A drone's folding arm is locked by an over-centre hand lever that pulls on two M4 rods. The part wanted here is the cross pin that passes the pull from the lever to the rods. It turns in 9 mm holes through the lever's two cheeks, each 3 mm thick and 15.6 mm apart over their outsides. The rods cross it at right angles, 13 mm to either side of the lever's middle, and must slide through. On each rod a 9 mm washer and a stack of 10 mm disc springs press against it with 950 N. The lever swings through 70 degrees at every folding, in pesticide and dust. Yearly need: 40,000.

Each rod pulls 6.7 mm outside the middle of its cheek, so the pin bends with 950 × 6.7 = 6,400 N mm. At 8 mm diameter a round pin has a section modulus of 50 mm³. The flat described below leaves 36 mm³, and so the stress is 178 MPa. That is modest for hardened 420 stainless, which I choose because the pin also rubs in the cheeks and mustn't rust.

It is turned from bar, milled flat on one side and cross drilled before hardening. The two 4.2 mm holes let the M4 rods slide as the springs give. They sit near the ends, where the bending has died away, so they don't weaken the loaded middle. The length of 36 mm ends level with the outside of the springs, at 13 + 5 = 18 mm from the middle. A flat washer touches a round pin only along a line. The springs' rims then bend each half of a 0.8 mm washer with 475 × 2.9 = 1,380 N mm, over 2,700 MPa, so it folds round the pin and the lock goes slack. The pin therefore has a flat 1.5 mm deep, and so 6.2 mm wide, along its whole length on the springs' side, where the cheeks don't bear. Of the washers' designer I ask hardened ones 10 mm across and 1.5 mm thick, as wide as the springs, in place of the 9 mm ones. Past each edge of the flat the springs' rim bends such a washer with 270 × 1.24 = 335 N mm, or 157 MPa across its hole, which it bears easily. The rods would pass the pin either way round, so the fitter must turn the flat to the springs. Chamfers of 0.5 mm lead the pin into the lever.

The model, in CadQuery:

```python
"""Lock trunnion, the cross pin in the lever. It is centred on the origin, its length along z and the rods along x.
The springs press on its flat, from the side of +x."""

import cadquery as cq

SIDES = (1, -1)
BAIL_D = 4
BAIL_HALF = 13
TRUNNION_D = 8
TRUNNION_LENGTH = 36
TRUNNION_FLAT = 1.5  # its depth; a washer would fold round a round pin

ROD_SEATS = [(0, side * BAIL_HALF) for side in SIDES]

bar = cq.Workplane("XY").cylinder(TRUNNION_LENGTH, TRUNNION_D / 2).edges("%CIRCLE").chamfer(0.5)
bar = bar.cut(
    cq.Workplane("XY", origin=(TRUNNION_D / 2, 0, 0)).box(2 * TRUNNION_FLAT, 2 * TRUNNION_D, 2 * TRUNNION_LENGTH)
)  # the flat for the washers

result = (
    bar.copyWorkplane(cq.Workplane("YZ", origin=(TRUNNION_D / 2, 0, 0)))
    .pushPoints(ROD_SEATS)
    .hole(BAIL_D + 0.2)
)
```
